Titrant leaves an automatic titrator through this part, under the surface of a stirred sample. Distances run down from the floor of the port where the supply tube seals.

- The holder has a 2.9 mm bore down to 20.5 mm, then a 3.7 mm bore down to its foot at 63.5 mm. The part is pushed in by hand and mustn't stand above the port's floor.
- A 50 mL sample has its surface at 135.5 mm. The stir bar's top is at 167.5 mm and turns at up to 1,100 rpm.
- Between doses, sample and titrant must hardly mix through the outlet.
- Flow: 10 mL a minute, of water or ethanol solutions. The line may reach 2 bar.
- It meets acids, alkalis and silver nitrate, and must give nothing off to them.
- 1,500 are needed a year.

Diffusion asks for a fine bore and flow for a wide one, so the bore is the real choice. At 0.5 mm, water at 10 mL a minute loses 128 x 0.001 x 0.15 x 1.67e-7 / (π x 0.0005⁴) = 16 kPa, or 0.16 bar. At 0.25 mm it would be sixteen times that, 2.6 bar, more than the line may carry. The 0.5 mm bore holds only 0.196 x 150 = 29 µL.

The length is 150 mm. From the port's floor that reaches 14.5 mm below the surface of a 50 mL sample and stays 17.5 mm above the stir bar.

The outside is 3 mm. It is a light press in the 2.9 mm bore, which grips it over 20.5 mm, and it passes freely through the wider bore below. The wall of 1.25 mm keeps the long free end stiff in the stirred liquid.

PFA resists all the titrants and is sold as capillary, so the part is simply cut to length, with no tool to pay for.

CAD program (CadQuery, mm):

```python
"""Tip. A capillary, too fine for titrant and sample to change places in it.

It stands on its outlet at z = 0; its upper end, z = 150, lies at the port's floor.
TIP_HOLDER_Z and TIP_Z are the heights of the holder's foot and of the outlet in the
titrator, and TIP_PORT is the height of the port's floor above the holder's foot.
"""

import cadquery as cq

TIP_HOLDER_Z = 281.5
TIP_Z = 195
TIP_PORT = 63.5
TIP_H, TIP_WALL = TIP_HOLDER_Z + TIP_PORT - TIP_Z, 1.25

d = 3
wall = TIP_WALL
length = TIP_H

result = cq.Workplane("XY").circle(d / 2).circle(d / 2 - wall).extrude(length)
```
